The tread of a warehouse robot's driven wheel, 1,600 a year. It goes round an iron core 185 mm in diameter and 36 mm wide, whose axis runs 100 mm above a concrete floor. The core's rim is 8 mm thick, and its outer end face is bare. A cover disc of 169 mm closes the wheel's middle and stands 4 mm proud of that end face, level with the robot's side; nothing may stand further out. The wheel carries up to 2.3 kN and drives or brakes with up to 90 N m at 2.1 m/s. It turns on the spot, gets scraped along racks, and works from -10 to 45 °C.

Turning on the spot under load scrubs a tread, so it is polyurethane of 93 Shore A, which resists wear and still grips. The axis height leaves 7.5 mm of tread on the core.

The tyre is injected round the primed core. The bond replaces any clamping ring: 90 N m is 970 N at the core, and over its 185 mm × 36 mm surface that is 0.05 MPa of shear on average.

The tread is 40 mm wide. At the outer side it turns inward over the rim's end face, 4 mm thick, down to a radius of 85 mm. This lip covers the iron where racks scrape it and ends 0.5 mm from the cover disc. Both running edges have a 3 mm radius, so they don't chip on floor joints.

The part in CadQuery (millimetres):

```python
"""Tyre, about the wheel's axis. z points out of the robot's side, and the core's outer end face lies at z = 20."""

import cadquery as cq

HALF_WIDTH = 340
WHEEL_R = 100
WHEEL_W = 40
TYRE_IN = 85
WEB_Y = 316
CORE_R = 92.5

WHEEL_FACE = HALF_WIDTH - WEB_Y
CORE_Z0, CORE_Z1 = WHEEL_FACE - WHEEL_W, WHEEL_FACE - 4

core = cq.Workplane("XY").workplane(offset=CORE_Z0).circle(CORE_R).extrude(CORE_Z1 - CORE_Z0)

result = (
    cq.Workplane("XY")
    .workplane(offset=CORE_Z0)
    .circle(WHEEL_R)
    .extrude(WHEEL_W)
    .edges("%CIRCLE")
    .fillet(3)
    .faces(">Z")
    .workplane(origin=(0, 0, WHEEL_FACE))
    .hole(2 * TYRE_IN)
    .cut(core)
)
```
